At the right wing tip of a parachute-landed aircraft, this part ends the panel and holds a removable fin. Positions run aft from the nose, out from the centreline and down from the thrust line. The skins end 1,235.5 out, and the fin's face stands at 1,242.3 at its foot, 31 down, and leans out 3 degrees from there up, to 1,243.3 beside the hinge wire. The section there is 184 mm long and 32 deep, starting 913 aft. The fin's tongue is 60 x 10 mm, from 946 to 1,006 aft and 8 to 18 down, and reaches in to 1,220 out. A 2.9 mm screw enters it from below at 958 aft, 1,227 out, and a lamp's lead at 979 aft. A 2 mm hinge wire comes out at the tip, about 1,035 aft, with its end bent up 7 mm; it is drawn out when the fin is off. The elevon that turns on it ends 1,233 out, and its round nose reaches 9 mm ahead of the wire. A landing can push the fin's rear corner up with 240 N, 125 mm behind the tongue's middle. Needed: 60 a year.

The hard case is the landing: 240 N x 0.125 m = 30 N m twists the tongue in its socket. With 22 mm engaged, the pressure at the tongue's ends is 6 x 30,000 / (22 x 60²) = 2.3 MPa, which PA12 takes easily. The danger is a thin wall breaking out behind it. I therefore leave the part solid from skin to skin behind the socket, and hollow it elsewhere to a 2 mm end wall and a 1.2 mm lip under the skins.

Sintering suits the rounded tip and the pockets inside. The socket is 60.4 x 10.3 mm, so the fin slides in by hand, and one screw from below keeps it there. A 6 mm hole leads the lamp's wires into the tongue. The hinge wire leaves through a recess with a groove for its bent end. The fitted fin covers both, so the wire can't creep out.

The model, in build123d:

```python
"""Right tip rib, built as the left one and mirrored. x runs forward from the nose, y to the left from the centreline, z up from the thrust line: aft, right and down are negative."""

import math
from functools import cache
from build123d import *

SEAM = 0.3
FRAME = 2
JOINT_Y, TIP_Y = 160, 1240
ROOT = (-320, -21, -683, -24.5, 30, 22)
TIP = (-913, -14.5, -1097, -12.5, 18, 14)
FOIL = [(0, 0), (0, 0.5), (0.04, 1.59), (0.11, 0.96), (0.6, 0.75), (1, 0)]  # Bezier points: share of the chord, share of the height
EDGE = 0.85
BOND = 0.9
PANEL_Y, TIP_END = (JOINT_Y + SEAM, 1235.5), 1242
TIP_RIB_Y = 1216
ELEVON_Y = (854, 1233)
HINGE_X = (-868, -1031)
WEB_GAP = 13.5
HINGE_D = 2
HINGE_END = 422.5
FIN_SCREW = (-958, 1227)
FIN_TONGUE = (-946, -1006, -18, -8)  # front, rear, bottom, top: wide, as the aircraft lands on the fin's rear corner
FIN_LEAD_X, FIN_SLOT, FIN_ROOT = -979, (24, 6), 4  # the lamp's lead, and its slot through the tongue; how far fin and rib are solid round the tongue's rear end


def foil_point(y, u, face, inset=0):
    """The left wing's upper (face 1) or lower (-1) surface; u runs from 0 at the nose to 1 at the trailing edge."""
    def outer(y, u):
        nose_x, nose_z, tail_x, tail_z, above, below = (a + (b - a) * (y - JOINT_Y) / (TIP_Y - JOINT_Y) for a, b in zip(ROOT, TIP))
        s, f = (sum(math.comb(5, k) * u ** k * (1 - u) ** (5 - k) * p[i] for k, p in enumerate(FOIL)) for i in (0, 1))
        return Vector(nose_x + s * (tail_x - nose_x), y, nose_z + s * (tail_z - nose_z) + face * (f * (above if face > 0 else below) + s * EDGE))
    p = outer(y, u)
    normal = (outer(y + 1, u) - p).cross(outer(y, u + 1e-5) - outer(y, u - 1e-5)).normalized() * face
    return p - Vector(normal.X, 0, normal.Z) * inset / (normal.X ** 2 + normal.Z ** 2)


def foil_u(x, y):
    low, high = 0, 1
    for _ in range(22):
        u = (low + high) / 2
        low, high = (u, high) if foil_point(y, u, 1).X > x else (low, u)
    return u


def foil_middle(y, u):
    return (foil_point(y, u, 1) + foil_point(y, u, -1)) / 2


def spline(points):
    return Edge.make_spline(points, parameters=list(range(len(points))))


def closed(points):
    return Wire([spline(points), Edge.make_line(points[-1], points[0])])


def foil_wire(y, inset=0, end=1):
    return closed([foil_point(y, end * abs(k) / 20, 1 if k >= 0 else -1, inset) for k in range(-20, 21)])


def wing(y0, y1, inset=0, end=1):
    """The left wing's body between two stations, or what lies inset under its surface, as far aft as end."""
    return Solid.make_loft([foil_wire(y, inset, end) for y in (y0, y1)], ruled=True)


def block(xs, ys, zs):
    return Solid.make_box(*(max(v) - min(v) for v in (xs, ys, zs)), Plane((min(xs), min(ys), min(zs))))


def peg(plane, d, z0, z1):
    return Solid.make_cylinder(d / 2, z1 - z0, plane.offset(z0))


def along_y(x, y, z, way=1):
    return Plane((x, y, z), x_dir=(1, 0, 0), z_dir=(0, way, 0))


def upright(x, y, z, way=1):
    return Plane((x, y, z), x_dir=(1, 0, 0), z_dir=(0, 0, way))


def hinge_point(y):
    x = HINGE_X[0] + (HINGE_X[1] - HINGE_X[0]) * (y - ELEVON_Y[0]) / (ELEVON_Y[1] - ELEVON_Y[0])
    return Vector(x, y, foil_middle(y, foil_u(x, y)).Z)


HINGE_WAY = (hinge_point(ELEVON_Y[1]) - hinge_point(ELEVON_Y[0])).normalized()
HINGE = Plane(hinge_point(ELEVON_Y[0]), x_dir=HINGE_WAY.cross(Vector(0, 0, 1)), z_dir=HINGE_WAY)  # x forward, y down, z outboard
FIN_SEAT = upright(*FIN_SCREW, FIN_TONGUE[2] - 3, -1)
FIN_LEAD = along_y(FIN_LEAD_X, TIP_RIB_Y, sum(FIN_TONGUE[2:]) / 2)


def ahead_of_hinge(near, far):
    """A slab parallel to the elevon's hinge."""
    return HINGE.location * block((near, far), (-40, 40), (-60, 480))


@cache
def make_left_tip_rib():
    x0, x1, z0, z1 = FIN_TONGUE
    with BuildPart() as pocket:
        add(wing(TIP_RIB_Y - 1, TIP_END - FRAME, BOND + 1.2, 0.95))
        add(ahead_of_hinge(WEB_GAP + 1.2, 300), mode=Mode.INTERSECT)
        add(block((x0 + 2, x1 - 2), (TIP_RIB_Y + 2, TIP_END), (z0 - 3, z1 + 2)), mode=Mode.SUBTRACT)
        add(block((x1 + FIN_ROOT, HINGE_X[1]), (TIP_RIB_Y + 2, TIP_END), (z0 - 10, z1 + 10)), mode=Mode.SUBTRACT)  # solid from flange to flange behind the socket
        add(peg(FIN_SEAT, 10, -1, 15), mode=Mode.SUBTRACT)
    with BuildPart() as flange:
        add(wing(TIP_RIB_Y, PANEL_Y[1] + 1, BOND, 0.98))
        add(ahead_of_hinge(WEB_GAP, 300), mode=Mode.INTERSECT)
    with BuildPart() as rib:
        add(Solid.make_loft([foil_wire(y, inset, end) for y, inset, end in ((PANEL_Y[1] + 0.1, 0, 1), (TIP_END - 3, 0, 1), (TIP_END - 1, 0.6, 0.99), (TIP_END, 1.8, 0.965))], ruled=True))
        add(flange.part)
        add(pocket.part, mode=Mode.SUBTRACT)
        add(block((x0 + 0.2, x1 - 0.2), (TIP_RIB_Y + 3.5, TIP_END + 1), (z0, z1 + 0.3)), mode=Mode.SUBTRACT)
        add([peg(FIN_SEAT, 3.2, -4, 1), peg(FIN_SEAT, 6.5, 0, 15), peg(FIN_LEAD, FIN_SLOT[1], 0, 6)], mode=Mode.SUBTRACT)
        leg = Plane(HINGE.offset(HINGE_END).origin, z_dir=-HINGE.y_dir)  # the hinge wire is drawn out here, once the fin is off
        add([peg(HINGE, 6, HINGE_END - 10, HINGE_END + 5), peg(leg, HINGE_D + 0.3, 0, 12), peg(Plane(leg.origin + HINGE_WAY, z_dir=leg.z_dir), HINGE_D + 0.6, 0, 12)], mode=Mode.SUBTRACT)
    return rib.part


piece = make_left_tip_rib()

with BuildPart() as right:
    mirror(piece, about=Plane.XZ)

result = right.part
```
